This is the last bay of a raised runway for a gantry's bridge. Lengths run from the centre of its joint with the bay before, where a 2 mm gap stays open. Pads on the columns carry it from below, centred at 125 and 3,380 mm, and knee braces meet its underside at 868 and 2,642 mm. The bay ends at 3,500 mm. A rack's bed, 80 mm wide and 16 thick, is welded along its top, and a guide rail's bed, 60 mm wide, along its inner side, centred 70 mm below the top. An end stop stands on the top bed, with M12 threads cut right through the bed at 2,635 and 2,745 mm, 25 mm to each side of the middle. A truck brings 6.8 kN anywhere and may bend the bay by 0.5 mm; the stop takes 30 kN lengthwise. Make 24 a year.

Stiffness decides, not strength. Hollow section 100 x 300 x 8 in S235 has a second moment of 6,100 cm⁴. Over the 3,255 mm between pads, with the braces left out of the sum, 6.8 kN in the middle bends it 0.38 mm, inside the 0.5 allowed. The stress is only 14 MPa. At 200 mm deep the same wall would sag about 1 mm.

A closed tube also gives both beds a wall to be welded to, top and side, and needs only a saw and a drill. I cut it 3,499 mm long, which leaves half of the joint's gap.

The only holes are four of 13.5 mm in the top wall, under the end stop's threads. The threads belong to the bed above. The holes let the M12 taps run through without cutting into the tube.

The part in FreeCAD (millimetres):

```python
"""Near runway, the last bay: along z from its end at the joint, which lies 1 mm past the joint's centre; y is up."""

import FreeCAD as App
import Part
from FreeCAD import Vector

COLUMN_X = (0, 2970, 6520, 9900)
RUNWAY_W, RUNWAY_H, RUNWAY_WALL, OVERHANG, SPLICE_GAP = 100, 300, 8, 120, 2
RUNWAY_JOINTS = COLUMN_X[1:-1]
POST_X = 690
POST_SCREW = (55, 25)
CLEAR = {5: 5.5, 6: 6.6, 8: 9, 10: 11, 12: 13.5, 16: 17.5, 20: 22}
SOUTH = Vector(0, -1, 0)


def corners(a, b, x=0, y=0):
    return [(x + i * a, y + j * b) for i in (-1, 1) for j in (-1, 1)]


def lengths(start, joints, end):
    """The ends of lengths that follow each other with a gap at each joint."""
    return list(zip([start, *(x + SPLICE_GAP / 2 for x in joints)], [*(x - SPLICE_GAP / 2 for x in joints), end]))


def within(ends, points):
    """The points that lie on a length, measured from its start."""
    return [(x - ends[0], y) for x, y in points if ends[0] < x < ends[1]]


def bore(shape, d, depth, places, direction):
    """Plain holes with a flat end, or through a wall of that depth."""
    return shape.cut([Part.makeCylinder(d / 2, depth, place, direction) for place in places])


def rounded_bar(w, h, r, length):
    bar = Part.makeBox(w, h, length, Vector(-w / 2, -h / 2, 0))
    return bar.makeFillet(r, [e for e in bar.Edges if e.BoundBox.ZLength > length / 2])


def tube(w, h, wall, length):
    """EN 10219 hollow section."""
    outside = rounded_bar(w, h, 2 * wall, length)
    inside = rounded_bar(w - 2 * wall, h - 2 * wall, wall, length)
    return outside.cut(inside)


POST_SCREWS = corners(*POST_SCREW)
POSTS = (POST_X, COLUMN_X[-1] - POST_X)
RUNWAY_ENDS = lengths(-OVERHANG, RUNWAY_JOINTS, COLUMN_X[-1] + OVERHANG)


def by_posts(pattern):
    return [(post + x, y) for post in POSTS for x, y in pattern]


bay = 2

start, end = RUNWAY_ENDS[bay]
p = tube(RUNWAY_W, RUNWAY_H, RUNWAY_WALL, end - start)
screws = [Vector(x, RUNWAY_H / 2, z) for z, x in within((start, end), by_posts(POST_SCREWS))]
p = bore(p, CLEAR[12], RUNWAY_WALL, screws, SOUTH)

result = p
Part.show(result)
```
